In a hollow robot wrist, paint and air hoses pass two bends of 60°, each between a pair of turning bevel gear rings. Each bend needs a lining that keeps the hoses off the teeth and the gear grease away from the hoses; that makes 800 linings a year. Distances run from the point where the two axes cross. On either leg, a gear ring has a recess of 82 mm bore that starts at 28.8 mm and ends on a floor at 36.5 mm. The heads of six M3 screws stand on that floor, on a 76 mm circle, and reach to 33.5 mm. A bought glide ring, 2.2 mm wide on an O-ring, seals in each recess. The hoses need a smooth way of 70 mm. The wrist body offers one flat boss, square to the first leg at 6 mm, on the outside of the bend and 47 to 55 mm from that leg's axis.

The lining is a bent tube with a 70 mm bore and 81.4 mm outside, so the gear rings turn round it with 0.3 mm of clearance. It ends at 33 mm on both legs, 3.5 mm short of their floors and 0.5 mm short of the screw heads that turn there.

I bend it on a 50 mm radius. The curve then ends at 28.9 mm, just before the glide rings' grooves, which must be straight and round. A larger radius would run into them. The grooves are 77.1 mm across the floor and leave a 3.5 mm wall.

A mould for this shape needs a curved core that has to be drawn out round the bend, and 800 a year don't pay for it. Sintered PA12 needs no tool, and stands up to grease and solvent. One lug, 4 mm thick and 30 mm wide, lies on the boss and takes two M3 screws. The bore's ends are flared by 1 mm, so no edge rubs the hoses.

The part in FreeCAD (millimetres):

```python
"""Hose guide."""

import math

import FreeCAD as App
import Part
from FreeCAD import Vector

WRIST_TILT = 60
WRIST_BORE = 70


def polar(r, angle, about=(0, 0)):
    return about[0] + r * math.cos(math.radians(angle)), about[1] + r * math.sin(math.radians(angle))


def steps(z, *rows):
    """A stepped profile from z through rows (diameter, to z)."""
    out = []
    for d, end in rows:
        out, z = [*out, (d / 2, z), (d / 2, end)], end
    return out


CLEAR = {3: 3.4, 4: 4.5, 5: 5.5, 6: 6.6, 8: 9, 10: 11, 12: 13.5, 16: 18}
TO_J5 = App.Placement(Vector(0, 0, 0), App.Rotation(Vector(0, 1, 0), 180 - WRIST_TILT))
RING_RECESS = 82
GUIDE_TUBE_D, GUIDE_BEND, GUIDE_END, GUIDE_GROOVE_D, GLIDE_RING = 81.4, 50, 33, 77.1, (76.4, RING_RECESS, 29.4, 31.6)  # the groove's floor squeezes the O-ring under each glide ring
GUIDE_LUG, GUIDE_LUG_Z, GUIDE_SCREWS = (109, 30), (6, 10), [polar(50.5, a) for a in (168, 192)]  # the lug's diameter and width


def spin(profile, place=App.Placement()):
    """Revolves corners (r, z) about the placement's z axis."""
    points = [Vector(r, 0, z) for r, z in profile]
    face = Part.Face(Part.makePolygon(points + points[:1]))
    solid = face.revolve(Vector(0, 0, 0), Vector(0, 0, 1), 360)
    return solid.transformed(place.toMatrix())


def bend(d):
    """A round bar of diameter d along the bend."""
    face = Part.Face(Part.Wire(Part.makeCircle(d / 2, Vector(0, 0, start))))
    return face.revolve(Vector(GUIDE_BEND, 0, start), Vector(0, -1, 0), WRIST_TILT)


start, (z0, z1) = GUIDE_BEND * math.tan(math.radians(WRIST_TILT / 2)), GLIDE_RING[2:]
leg = [*steps(start, (GUIDE_TUBE_D, z0), (GUIDE_GROOVE_D, z1), (GUIDE_TUBE_D, GUIDE_END)), (WRIST_BORE / 2 + 1, GUIDE_END), *steps(GUIDE_END - 2, (WRIST_BORE, start))]

lug_d, lug_w = GUIDE_LUG
lug_z = GUIDE_LUG_Z[0]
lug_t = GUIDE_LUG_Z[1] - GUIDE_LUG_Z[0]
lug = Part.makeCylinder(lug_d / 2, lug_t, Vector(0, 0, lug_z))
lug = lug.common(Part.makeBox(lug_d, lug_w, lug_t, Vector(-lug_d, -lug_w / 2, lug_z)))

p = lug.fuse(bend(GUIDE_TUBE_D)).cut(bend(WRIST_BORE))
p = p.multiFuse([spin(leg), spin(leg, TO_J5)]).removeSplitter()
for x, y in GUIDE_SCREWS:
    p = p.cut(Part.makeCylinder(CLEAR[3] / 2, lug_t, Vector(x, y, lug_z)))

result = p
Part.show(result)
```
